- A soft 4 mm vacuum tube runs up through the hollow shaft of a robot's shoulder drive. The shaft turns at up to 1,750 rpm and must never touch the tube. This part shields it.
- It hangs from a plate above the shaft that turns slowly with the arm. Datum: the seat in that plate, z = 0, a recess 30 mm across and 3 mm deep, round a 26 mm through hole.
- The shaft's bore is 19 mm. It runs from z = -0.5 down to z = -63, with screw heads below that to z = -64.7.
- The edge of a still plate reaches under the shaft at z = -66.5.
- At the top the tube bends flat and leaves along a groove whose bed lies at z = 1.
- No load but the tube's rubbing. Clean, dry air.
- 240 a year.

The shield has to cover the whole spinning bore and the screw heads below it, yet hang from one end. A thin flanged sleeve does that, turned in one piece from 6061 aluminium.

It is 17 mm outside, which leaves 1 mm all round in the 19 mm bore, and 14 mm inside, so the 4 mm tube lies loose. The wall is 1.5 mm.

The sleeve reaches down to z = -65.5: 0.8 mm past the screw heads and 1 mm short of the still plate. The flange is 29.9 mm across, to fit the recess, and 1 mm thick, to end level with the groove's bed. It centres the sleeve, spans the shaft's upper end and gives the tube a level bed. It is glued to the 2 mm shoulder round the plate's hole: the part weighs only 14 g, and if it lay loose, a few hundredths of a newton from the tube at its foot would tip it against the spinning shaft.

The tube bends over the top edge of the bore, so that edge has a 0.8 mm chamfer; the lower one has 0.4 mm.

The part in OpenSCAD (millimetres):

```openscad
// R liner. Hangs from the plate above the shaft; it covers the whole of the reducer's
// spinning bore, and its end, for the vacuum tube. The seat, z = 0 in the brief, lies at
// z = 73.5 here.

$fn = 96;

PILOT_PLAY = 0.04;
R_GEAR_FACE = 20;
GEAR_PILOT = 0.7;  // the reducer's output enters the plate's underside so far
HUB_SPLIT = 7;
LINER = [17, 14];
LINER_FLANGE = [30, 1];
GEAR_SEAT = 52;
BRIDGE_T = 5.2;
LEDGE = GEAR_SEAT + R_GEAR_FACE - GEAR_PILOT;
TUBE_D = 4;

function toward(from, to, distance) = from + distance * (to - from) / norm(to - from);

// Half the section of a turned piece: corners are [diameter, z] or [diameter, z, chamfer].
module section(corners) {
    n = len(corners);
    points = [for (c = corners) [c[0] / 2, c[1]]];
    polygon([
        for (k = [0 : n - 1])
            each len(corners[k]) > 2
                ? [for (j = [k + n - 1, k + 1]) toward(points[k], points[j % n], corners[k][2])]
                : [points[k]]
    ]);
}

TUBE_BED = LEDGE + BRIDGE_T - TUBE_D / 2;
LINER_SEAT = TUBE_BED - LINER_FLANGE[1];
R_LINER_SECTION = [
    [LINER[1], HUB_SPLIT + 1, 0.4],
    [LINER[0], HUB_SPLIT + 1, 0.4],
    [LINER[0], LINER_SEAT],
    [LINER_FLANGE[0] - 2 * PILOT_PLAY, LINER_SEAT, 0.2],
    [LINER_FLANGE[0] - 2 * PILOT_PLAY, TUBE_BED, 0.2],
    [LINER[1], TUBE_BED, 0.8]
];

rotate_extrude()
    section(R_LINER_SECTION);
```
